- One of 66 rollers that carry a gear on its shaft in a car gearbox.
- It rolls between a journal 41 mm in diameter (h5) and a bore 46 mm in diameter (G6), on the same axis, both hardened and ground.
- It sits in a plastic pocket 16.1 mm long and 2.65 mm wide, which guides it by its flank and stops it by its ends. It is pressed in through a springy mouth 2.3 mm wide.
- The most loaded roller takes up to 1.8 kN in service, standing still and shaken, and 6.4 kN in a shock. Contact pressure may reach 4,000 MPa.
- It spins at up to 52,000 rpm under light load.
- Gear oil, -40 to 120 °C.
- All rollers in one bearing must share the load.
- 33 million a year.

Journal and bore fix the diameter: (46 − 41)/2 = 2.5 mm. A length of 15.7 mm leaves 0.4 mm of end play in the pocket.

Pressures of this order call for bearing steel, 100Cr6 hardened right through. A plain cylinder suits the volume: cropped from annealed wire, squared up in one blow, hardened, tumbled, centreless ground and polished. Sorting into 0.002 mm gauges lets the rollers of one bearing share the load.

The edges are rounded to 0.5 mm, which leaves 14.7 mm to bear. In a shock that is 6,400/14.7 = 435 N/mm, or about 3,650 MPa on the journal if spread evenly, within the limit.

A straight track would bear hardest at its ends and mark the raceways. So over the last 2.5 mm at each end the radius falls by 0.005 mm, and the middle 10.7 mm stays cylindrical.

CAD program (OpenSCAD, mm):

```openscad
// Needle.

$fn = 96;

NEEDLE_D = 2.5; // ISO 3096, flat ends
NEEDLE_L = 15.7; // within the standard's 15.8 h13
NEEDLE_EDGE_R = 0.5;
CROWN_DROP = 0.005; // the track falls away toward each end, so that no edge bears on a raceway
CROWN_L = 2.5;

r = NEEDLE_D / 2;
end = NEEDLE_L / 2;

// Edge rounding, tangent to the crown and to the flat end
crown_angle = atan(CROWN_DROP / CROWN_L);
edge_x = r - CROWN_DROP - NEEDLE_EDGE_R * (1 - sin(crown_angle)) / cos(crown_angle);
edge_z = end - NEEDLE_EDGE_R;
steps = $fn / 4;

function edge_point(a) = [
    edge_x + NEEDLE_EDGE_R * cos(a),
    edge_z + NEEDLE_EDGE_R * sin(a)
];

// From the crown up to the flat end
edge = [for (i = [0:steps]) edge_point(crown_angle + (90 - crown_angle) * i / steps)];

module needle() {
    rotate_extrude()
        polygon(concat(
            [[0, -end]],
            [for (i = [steps:-1:0]) [edge[i][0], -edge[i][1]]],
            [[r, CROWN_L - end], [r, end - CROWN_L]],
            edge,
            [[0, end]]
        ));
}

needle();
```
